- Shuts a hose port of a solvent-waste cap when no hose is connected.
- Port, with its mouth as datum: female NPT 1/8 in PTFE, 10.29 across at the mouth, pitch 0.941, taper 1 in 16, thread 9.5 deep.
- It must seal vapour at 50 mbar without a separate gasket, and come out again for the next hose.
- Turned by fingers or a small spanner, about 0.4 N m.
- Contact with water, alcohols, acetonitrile and dilute acid, 0 to 80 °C.
- Three go with each cap: 6,000 a year.

The taper makes the seal, so the plug needs only a matching thread and something to turn it by. PTFE suits the solvents and gives way a little in the thread. It is turned from rod, and the head is milled square.

The thread is 10 long and grows from 10.0 across near the tip to 10.6 at its end. It is hand-tight with 4.9 in the port. At 6.4 it is 0.09 tight over its whole engaged length, and 3.1 of the port's thread is left for further tightening as the PTFE creeps.

The head is an 8 mm square, 13 high, cut from the same 10.6 cylinder that ends the thread. A full square would measure 11.3 over its corners, so these stay rounded, which is kinder to fingers. The whole plug is 23 long, short enough to turn without support at its free end.

The model, in CadQuery:

```python
"""Hose plug."""

import cadquery as cq

NPT = (10.29, 0.941)
NPT_TAPER = 1 / 16
PIPE_THREAD_H = 10
PIPE_GAUGE = 4.9
SQUARE_AF, SQUARE_H = 8, 13
EDGE = 0.5


def pipe_d(z):
    """The pipe thread's major diameter, so far outside the port's mouth."""
    return NPT[0] + z * NPT_TAPER


def pipe_thread():
    """The male pipe thread from its tip."""
    start, end = (pipe_d(z - PIPE_GAUGE) for z in (EDGE, PIPE_THREAD_H))
    return [(start - 2 * EDGE, 0), (start, EDGE), (end, PIPE_THREAD_H)]


def turned(*points):
    """A solid turned about z, from (diameter, height) corners."""
    return (
        cq.Workplane("XZ")
        .polyline([(d / 2, z) for d, z in points])
        .close()
        .revolve(360, (0, 0), (0, 1))
    )


head = (pipe_thread()[-1][0], PIPE_THREAD_H + SQUARE_H)
plug = turned((0, 0), *pipe_thread(), head, (0, head[1]))
plug = plug.faces(">Z").edges("%CIRCLE").chamfer(EDGE)

around_square = (
    cq.Workplane("XY", origin=(0, 0, PIPE_THREAD_H))
    .circle(NPT[0])
    .rect(SQUARE_AF, SQUARE_AF)
    .extrude(SQUARE_H)
)

result = plug.cut(around_square)
```
